Background: a walker's driven rear wheel, 150 mm across its tyre. This part joins tyre, drive gear and bearings.

Datum: the face on which the ring gear's flange sits, with z outboard.
- Bearing sleeve: aluminium, 30 mm outside, z 0 to 24, knurled, with a groove 2.5 wide and 0.8 deep in the middle. It stays in this part for good.
- Ring gear: six 2.9 mm screws on a 105 mm circle, put in from inboard; its bore of 72.2 mm is free for centring.
- Tyre: rubber, 32 mm wide, z −1.5 to 30.5, at least 10 mm thick, cured on this part at about 150 °C.
- A wheel cover, 118 mm across, snaps in from outboard; its edge reaches in to z 19.5, and has a snap ridge there, 119.5 mm across, up to z 21.1.
- Load 350 N on the tyre, drive torque 3 N m.
- Rain and salt. Make 4,000 a year.

The part has to stand the tyre's cure, and hold a snapped-in cover. PA6 melts well above 150 °C, and without glass it stretches enough for the cover's bead, a 0.5 mm step, to be stripped off the core. It is moulded round the sleeve and fills its groove.

The band is 126 mm across, which leaves about 12 mm of rubber. A ridge 1.2 mm high round its middle keys the tyre sideways. Inside, 119 mm at the web widens to 119.7 mm just inboard of the bead, which clears the cover's ridge. The bead is 118.7 mm across and holds the ridge in.

A 3 mm web joins band and hub. Six ribs, 2 mm thick and 16.5 high, stiffen it against side loads and end where the cover's edge begins.

The torque puts 3 / 0.0525 = 57 N on the screws, under 10 N each, so they can cut their own thread. Six bosses between the ribs give them holes of 2.3 mm, 11 deep. A rim 2 mm high, 71.9 mm across, centres the ring gear, so that the screws needn't.

CAD program (FreeCAD, mm):

```python
"""Rear rim. The datum face, the brief's z = 0, lies at z = 35.5 here; z runs outboard."""

import math
import FreeCAD as App
import Part
from FreeCAD import Vector

REAR_W = 32
WHEEL_BEARINGS_AT = (36, 54)
HUB_SLEEVE_D = 30
MODULE = 1
RING_Z = 69
WHEEL_IN = 34
WEB_FROM = 35.5
RING_SCREW_R = 52.5
BAND_D = 126
DISC_D = 118
DISC_FROM = 55
DISC_EDGE = 62


def sin(a):
    return math.sin(math.radians(a))


def cos(a):
    return math.cos(math.radians(a))


def tan(a):
    return math.tan(math.radians(a))


def polar(r, a):
    return r * cos(a), r * sin(a)


def oblong(length, width, x, z):
    points = [Vector(x + i * length / 2, j * width / 2, z) for i, j in ((-1, -1), (1, -1), (1, 1), (-1, 1))]
    return Part.makePolygon(points + points[:1])


def drafted(length, width, x, z0, z1, draft=1.0):
    """An oblong block from z0 up to z1, drawn in by the draft toward z1."""
    inset = (z1 - z0) * tan(draft)
    return Part.makeLoft([oblong(length, width, x, z0), oblong(length - 2 * inset, width - 2 * inset, x, z1)], True, True)


def profile(points):
    """Half a section, (r, z), to revolve about z."""
    return Part.Face(Part.makePolygon([Vector(r, 0, z) for r, z in [*points, points[0]]]))


def boss(x, y, z0, z1, d, draft=1.0):
    """A round boss, d across at z0 and drafted toward z1."""
    return Part.makeCone(d / 2, d / 2 - (z1 - z0) * tan(draft), z1 - z0, Vector(x, y, z0))


RING_SCREWS = [polar(RING_SCREW_R, a) for a in range(30, 390, 60)]
RING_ROOT = MODULE * (RING_Z / 2 + 1.25)
WHEEL_MID, WHEEL_OUT = WHEEL_IN + REAR_W / 2, WHEEL_IN + REAR_W
BAND_OUTSIDE = [(BAND_D / 2 - 0.3, WHEEL_IN + 1), (BAND_D / 2, WHEEL_MID - 2), (BAND_D / 2 + 1.2, WHEEL_MID - 1), (BAND_D / 2 + 1.22, WHEEL_MID), (BAND_D / 2 + 1.2, WHEEL_MID + 1), (BAND_D / 2, WHEEL_MID + 2), (BAND_D / 2 - 0.3, WHEEL_OUT - 1)]
HUB_TO = WHEEL_BEARINGS_AT[1] + 5.5
HUB_GROOVE = (HUB_SLEEVE_D - 1.6, (WEB_FROM + HUB_TO - 2.5) / 2, 2.5)

web, bore, r, (key, key_from, key_w) = WEB_FROM + 3, DISC_D / 2 + 0.5, HUB_SLEEVE_D / 2, HUB_GROOVE
bead = [(bore + 0.45, DISC_EDGE - 1), (bore - 0.15, DISC_FROM + 3), (bore - 0.15, DISC_FROM + 1.8), (bore + 0.35, DISC_FROM + 1.8)]  # keeps the disc
hub = [(r + 2.9, web), (r + 2.6, HUB_TO), (r, HUB_TO), (r, key_from + key_w), (key / 2, key_from + key_w), (key / 2, key_from), (r, key_from), (r, WEB_FROM)]
pilot = [(RING_ROOT - 1.7, WEB_FROM), (RING_ROOT - 1.6, WEB_FROM - 2), (RING_ROOT - 0.1, WEB_FROM - 2), (RING_ROOT + 0.17, WEB_FROM - 1.5), (RING_ROOT + 0.2, WEB_FROM)]

section = profile([(bore + 0.3, WEB_FROM), (bore + 0.35, WHEEL_IN + 1), *BAND_OUTSIDE, (bore + 0.7, WHEEL_OUT - 1), *bead, (bore, web), *hub, *pilot])
piece = section.revolve(Vector(0, 0, 0), Vector(0, 0, 1), 360)
rib = drafted(bore - r + 0.5, 2, (bore + r + 2.5) / 2, web, DISC_FROM, draft=0.6)
ribs = [rib.rotated(Vector(0, 0, 0), Vector(0, 0, 1), a) for a in range(0, 360, 60)]
bosses = [boss(*at, web, web + 9, 6.6) for at in RING_SCREWS]
piece = piece.multiFuse(ribs + bosses)
for x, y in RING_SCREWS:
    piece = piece.cut(Part.makeCylinder(2.3 / 2, web + 8 - WEB_FROM, Vector(x, y, WEB_FROM)))

result = piece
Part.show(result)
```
